Wanted: the fan wheel for a robot vacuum's blower, aimed at 3,000 Pa. Heights count down from the underside of the housing's lid. The motor sits on the lid; its knurled 3 mm shaft ends 8.4 mm down and turns at 24,000 rpm, anticlockwise seen from the motor, with 28 W. The chamber's floor is 11 mm down and has an inlet 24 mm across on the axis. The spiral wall comes closest at a radius of 29.3. Fine dust gets past the filter. The wheel must stay on its shaft without a screw and run for years without touching the housing. 100,000 a year.

Pressure comes from the blades' tip speed. They end at a radius of 27.5 mm, which at 24,000 rpm gives 69 m/s, and ½ × 1.2 × 69.1² = 2,865 Pa, 135 Pa short of the target. Running them out to the disc's rim is not enough: 28 mm gives 70.4 m/s and 2,970 Pa. Disc and blades should both reach 28.3 mm, which gives 71.1 m/s and 3,035 Pa and leaves 1 mm to the spiral wall. The wall allows hardly more, so even then the target has next to no margin and must be tested.

Without its blades, the disc's spin stress is at most density times speed squared, 1,360 × 70.4² = 6.7 MPa. The blades are stressed more: their own spin load, about 0.21 N/mm² near the tip, bends them outward, and at a root 1.3 mm thick that makes 3 × 0.21 × 8² / 1.3² = 24 MPa. Glass-filled nylon takes several times that and keeps its shape, which matters because the gaps are small: 0.8 mm to the lid and 0.6 to the floor.

Nine blades, 8 mm deep, lean back against the rotation, so the motor's load climbs less with the flow than it would with straight ones. They stand on a disc 1.6 mm thick and are open toward the inlet, so the mould simply draws apart. Fillets of 0.5 mm strengthen their roots.

The hub grips the shaft over about 7 mm with a press fit of 0.04 mm on the diameter, and the shaft's knurl keeps it from slipping.

CAD program (CadQuery, mm):

```python
"""Impeller. Here z counts up from the ground under the robot: the underside of the housing's lid is at z = 52, the chamber's floor at 41."""

from math import cos, radians, sin
import cadquery as cq

THIN = 2.0
DEEP = 0.6
RIB_COVE = 0.5
PRESS = 0.02
LEAD = 0.3  # lead-in chamfer of bores and pins
FAN_R = 28
FAN_BLADES = 9
VOLUTE_LOW = 39
VOLUTE_HIGH = 52


def polar(r, angle):
    return r * cos(radians(angle)), r * sin(radians(angle))


back, tips = VOLUTE_HIGH - 2.4, VOLUTE_LOW + THIN + 0.6
blade = [(9.5, 0), (19, -36), (FAN_R - 0.5, -56)]

# disc and hub
impeller = (
    cq.Workplane("XZ")
    .polyline([
        (1.5 - PRESS, back + 1.6 - LEAD),
        (1.5 - PRESS + LEAD, back + 1.6),
        (FAN_R, back + 1.6),
        (FAN_R, back),
        (5.5, back),
        (3.4, back - 2),
        (3.3, tips + 2),
        (1.5 - PRESS, tips + 2),
    ])
    .close()
    .revolve(360, (0, 0, 0), (0, 1, 0))
)

# one blade, hanging from the disc with a fillet round its root
left = [polar(r, a + 55 / r) for r, a in blade]
right = [polar(r, a - 55 / r) for r, a in blade[::-1]]
floor = cq.Workplane("XY", origin=(0, 0, back)).rect(4 * FAN_R, 4 * FAN_R).extrude(RIB_COVE)
vane = (
    cq.Workplane("XY", origin=(0, 0, back))
    .moveTo(*left[0])
    .threePointArc(left[1], left[2])
    .lineTo(*right[0])
    .threePointArc(right[1], right[2])
    .close()
    .extrude(tips - back, taper=DEEP)
    .union(floor)
    .edges(cq.selectors.BoxSelector((-FAN_R, -FAN_R, back - 0.1), (FAN_R, FAN_R, back + 0.1), boundingbox=True))
    .fillet(RIB_COVE)
    .cut(floor)
    .intersect(cq.Workplane("XY", origin=(0, 0, tips)).circle(FAN_R).extrude(back - tips))
)

vanes = cq.Workplane("XY").newObject(
    [vane.val().rotate(cq.Vector(0, 0, 0), cq.Vector(0, 0, 1), i * 360 / FAN_BLADES) for i in range(FAN_BLADES)]
)

result = impeller.union(vanes)
```
